This is the visible upper body of a cube-shaped toy robot. Datum: floor and body centre, face toward −y.
- Sits on a base 86 square, R11, at z 28, with a lip 1.5 high set in 1.05; the front edge dips in a shallow wave.
- Roof at z 94 takes toy bricks: pitch 8, studs 4.8 × 1.8. A 3 mm lamp at its centre must stay below the bricks.
- Each side has 4.9 mm holes for snap pins at y ±4 and ±12 (z 38 and 78), and at y 24 (z 46, 54, 62, 70). Frames inside hold the pins: pilot 7.9 across at y −3, z 56; screws (±30.4, ±22), z 82.4.
- An ear snaps on round each pilot: three hooks 4.5 wide at radius 7.9.
- Face: 16 mm eye cans at x ±13, z 65; microphone at z 79.5; 20 mm light display at z 38.5, its front at y −41.5. Their bracket is screwed at (±21, −24), z 84.
- Sockets rise past the rim: USB-B (right, y −19.7) to z 29.5; jack pairs (rear, x ±15.8) to z 31.6.
- 100 N down on the roof; 0.7 m falls. 20,000 a year.

One ABS injection moulding gives an unbroken roof and face. The core draws down, so walls lean 1° and nothing inside may project sideways. The side walls therefore have only plain holes, formed by slides, and leave the pins' grip to the frames.

Roof, front and rear are 2 thick and the sides 2.5. The roof's edge is rounded R8, which leaves a flat about 68 wide, enough for 8 × 8 studs. Six bosses, 4.5 across at their tips, hang from the ceiling for the frames and the face bracket. They draw with the core.

In front of the display the wall is thinned to 0.95 so that the light shines through, with no separate window. Eye holes are 16.3 across, 0.15 clear all round. A collar 2.5 long under the roof seats the lamp with its dome below the surface.

The rim is rebated for the base's lip with 0.1 of play. Notches in it clear the tops of the sockets; their edges lean 3° where the mould's halves shut on each other.

CAD program (CadQuery, mm):

```python
"""Shell."""

import math
import cadquery as cq

BODY, CORNER = 86, 11  # square and corner radius at the seam
SEAM = 28
ROOF = 94
ROOF_BLEND = 8
DRAFT, FINE_DRAFT, SHUT_OFF = 1, 0.5, 3  # walls; bosses and ribs; edges along which the two halves of a mould shut
WALL = 2
SIDE_WALL = 2.5
SKIRT, LIP_PLAY, LIP_HIGH = 0.95, 0.1, 1.5  # lip joint
WAVE_START, WAVE_DIP, WAVE_MIDDLE, WAVE_BLEND = 22.7, (17.4, 3.1), 1.5, 7
HALF = BODY / 2
CEILING = ROOF - WALL
LEAN, FINE_LEAN, SHUT_OFF_LEAN = (math.tan(math.radians(angle)) for angle in (DRAFT, FINE_DRAFT, SHUT_OFF))
LEAD_IN = 0.3
PITCH, STUDS, STUD_D, STUD_HIGH = 8, 8, 4.8, 1.8
PIN_HOLE_D, PIN_HOLE_Z, PIN_ROWS_APART, PIN_COLUMN_Y = 4.9, 58, 40, 24
FRAME_EDGE = 4.4
FRAME_PILOT_D = 8
FRAME_Z = [PIN_HOLE_Z + s * (PIN_ROWS_APART / 2 + FRAME_EDGE) for s in (-1, 1)]
FRAME_SCREW_X = 30.4
FRAME_SCREW_Y = 22
EYE_X = 13
EYE_Z = 65
EYE_D = 16
EYE_PLAY = 0.15
MIC_Z = 79.5
MIC_HOLE_D = 3
DISPLAY = 20
DISPLAY_Z = 38.5
LAMP_D, LAMP_COLLAR = 3, 2.5  # the roof lamp's dome ends under the roof's face, so that bricks seat over it
EAR_Y = -3
EAR_Z = 56
HOOK_R = 7.9
HOOK_THICK = 1
HOOK_WIDE = 4.5
HOOK_BARB = 0.45
SCREW = (2.2, 8, 1.8, 2.4, 4.5)
PCB = 1.6
BOARD_Z = 17
BOARD_TOP = BOARD_Z + PCB
USB_Y = -19.7
USB_SIZE = (16.5, 12, 10.9)
USB_WINDOW = USB_SIZE[1] + 0.4
JACK_SIZE = (12.4, 13, 13)
JACK_WINDOW, JACK_WINDOW_CORNER = 26.7, 0.4  # for a pair of jacks: its width at the seam and the radius of its corners
JACK_PAIR_X = 15.8
BRACKET_Z = (29, 84)
BRACKET_SCREW_X = 21
BRACKET_SCREW_Y = -24
SIDES = (-1, 1)  # the robot's right, its left
PIN_STEPS = [(k - 1.5) * PITCH for k in range(4)]
PIN_ROWS = [(0, PIN_HOLE_Z + s * PIN_ROWS_APART / 2, 90 - s * 90) for s in SIDES] + [(PIN_COLUMN_Y, PIN_HOLE_Z, -90)]  # y, z, angle
PIN_HOLES = [(y, z + step) if angle % 180 else (y + step, z) for y, z, angle in PIN_ROWS for step in PIN_STEPS]
FRAME_SCREWS = [(i * FRAME_SCREW_X, j * FRAME_SCREW_Y) for i in SIDES for j in SIDES]
BRACKET_SCREWS = [(s * BRACKET_SCREW_X, BRACKET_SCREW_Y) for s in SIDES]


def wall_at(z):
    """How far the shell's sloping walls stand from its middle."""
    return HALF - (z - SEAM) * LEAN


def cones(places, z, bottom_r, top_r, high):
    """Upright cones that stand at height z."""
    cone = cq.Solid.makeCone(bottom_r, top_r, high)
    return cq.Workplane("XY", origin=(0, 0, z)).pushPoints(places).eachpoint(lambda loc: cone.moved(loc), True)


def posts(places, d, root, tip):
    """Drafted round posts that hang from root, d across at the tip."""
    high = root - tip
    return cones(places, tip, d / 2, d / 2 + high * FINE_LEAN, high)


def bores(places, d, mouth, end):
    """Upright drafted holes with a lead-in, d across at the mouth."""
    deep = end - mouth
    holes = cones(places, mouth, d / 2, d / 2 - deep * FINE_LEAN, deep)
    return holes.union(cones(places, mouth, d / 2 + LEAD_IN, d / 2 - 0.1, LEAD_IN + 0.1))


def block(x, y, wide, deep, root, tip, draft=FINE_DRAFT):
    """A drafted rib or notch, wide by deep at its tip."""
    more = 2 * (tip - root) * math.tan(math.radians(draft))
    return cq.Workplane("XY", origin=(x, y, root)).rect(wide + more, deep + more).extrude(tip - root, taper=draft)


def hull(start, end, inset=0, blend=0, narrower=0):
    """The body's rounded square, drafted from the seam toward end, where its edge is blended."""
    grow = (SEAM - start) * LEAN - inset
    outline = cq.Sketch().rect(BODY + 2 * (grow - narrower), BODY + 2 * grow).vertices().fillet(CORNER + grow)
    part = cq.Workplane("XY", origin=(0, 0, start)).placeSketch(outline).extrude(end - start, taper=DRAFT)
    if blend:
        part = part.faces(">Z").edges().fillet(blend)
    return part


def under_seam(lift=0):
    """All that lies under the seam, which is level but for the wave in front."""
    z, (dip_x, dip) = SEAM + lift, WAVE_DIP
    wave = (
        cq.Workplane("XZ", origin=(0, -(HALF - CORNER / 2), 0))
        .polyline([(-dip_x, z - dip), (-WAVE_START, z), (-HALF, z), (-HALF, z + 5), (HALF, z + 5), (HALF, z), (WAVE_START, z), (dip_x, z - dip)])
        .threePointArc((0, z - WAVE_MIDDLE), (-dip_x, z - dip))
        .close()
        .extrude(BODY)
        .edges("|Y")
        .edges("not(<X or >X)")
        .fillet(WAVE_BLEND)
    )
    return cq.Workplane("XY", origin=(0, 0, z)).rect(2 * BODY, 2 * BODY).extrude(-BODY).cut(wave)


def port_notches():
    """Openings for the USB-B socket and the RJ11 jacks, cut from the seam up into the shell.
    Their edges lean as shut-offs."""
    usb_end, jack_end = [BOARD_TOP + high + 0.2 for high in (USB_SIZE[2], JACK_SIZE[2])]
    root = SEAM - 4
    jack_wide = JACK_WINDOW - 2 * (jack_end - SEAM) * SHUT_OFF_LEAN
    jacks = [
        block(s * JACK_PAIR_X, HALF, jack_wide, 12, root, jack_end, SHUT_OFF).faces(">Z").edges("|Y").fillet(JACK_WINDOW_CORNER)
        for s in SIDES
    ]
    return [block(-HALF, USB_Y, 12, USB_WINDOW, root, usb_end, SHUT_OFF), *jacks]


def shell_room():
    """The inside of the shell, with the rebate for the lip and the thin patch that the display shines through."""
    patch = (
        under_seam(LIP_HIGH + LIP_PLAY)
        .union(block(0, -HALF, DISPLAY + 1.5, 10, SEAM - 5, DISPLAY_Z + DISPLAY / 2 + 1))
        .intersect(hull(SEAM - 5, EYE_Z, SKIRT))
    )
    room = hull(SEAM - 5, CEILING, WALL, ROOF_BLEND - WALL, SIDE_WALL - WALL).union(patch)
    for notch in port_notches():
        room = room.union(notch)
    return room


def make_shell():
    shell = hull(SEAM - 4, ROOF, 0, ROOF_BLEND).cut(shell_room()).cut(under_seam())
    # Brick studs
    studs = cq.Workplane("XY", origin=(0, 0, ROOF)).rarray(PITCH, PITCH, STUDS, STUDS).circle(STUD_D / 2).extrude(STUD_HIGH)
    shell = shell.union(studs)
    # Technic pin holes: a row above and below each ear, a column behind it
    shell = shell.cut(cq.Workplane("YZ").pushPoints(PIN_HOLES).circle(PIN_HOLE_D / 2).extrude(BODY, both=True))
    lead_ins = [
        cq.Solid.makeCone(
            PIN_HOLE_D / 2 + LEAD_IN + 0.1,
            PIN_HOLE_D / 2 - 0.1,
            LEAD_IN + 0.2,
            cq.Vector(s * (wall_at(z) + 0.1), y, z),
            cq.Vector(-s, 0, 0),
        )
        for s in SIDES
        for y, z in PIN_HOLES
    ]
    shell = shell.cut(cq.Compound.makeCompound(lead_ins))
    # Seats for the side frames' pilots and windows for the ears' hooks
    ear = cq.Workplane("YZ", origin=(0, EAR_Y, EAR_Z))
    window = HOOK_THICK + HOOK_BARB + 0.3
    shell = shell.cut(ear.circle(FRAME_PILOT_D / 2).extrude(BODY, both=True))
    ear = cq.Workplane("YZ", origin=(0, EAR_Y, EAR_Z))
    shell = shell.cut(
        ear.polarArray(HOOK_R + 0.08 - window / 2, 90, 360, 3).rect(window, HOOK_WIDE + 0.3).extrude(BODY, both=True)
    )
    # Eyes and microphone hole
    shell = shell.cut(
        cq.Workplane("XZ").pushPoints([(s * EYE_X, EYE_Z) for s in SIDES]).circle(EYE_D / 2 + EYE_PLAY).extrude(BODY)
    )
    shell = shell.cut(cq.Workplane("XZ").center(0, MIC_Z).circle(MIC_HOLE_D / 2).extrude(BODY))
    # Bosses for the side frames and the face bracket
    shell = shell.union(posts(FRAME_SCREWS, SCREW[4], CEILING, FRAME_Z[1]))
    shell = shell.cut(bores(FRAME_SCREWS, SCREW[2], FRAME_Z[1], CEILING))
    shell = shell.union(posts(BRACKET_SCREWS, SCREW[4], CEILING, BRACKET_Z[1]))
    shell = shell.cut(bores(BRACKET_SCREWS, SCREW[2], BRACKET_Z[1], CEILING))
    # Seat of the roof lamp
    shell = shell.union(posts([(0, 0)], LAMP_D + 2.4, CEILING, CEILING - LAMP_COLLAR))
    return shell.cut(bores([(0, 0)], LAMP_D + 0.1, CEILING - LAMP_COLLAR, ROOF))


result = make_shell()
```
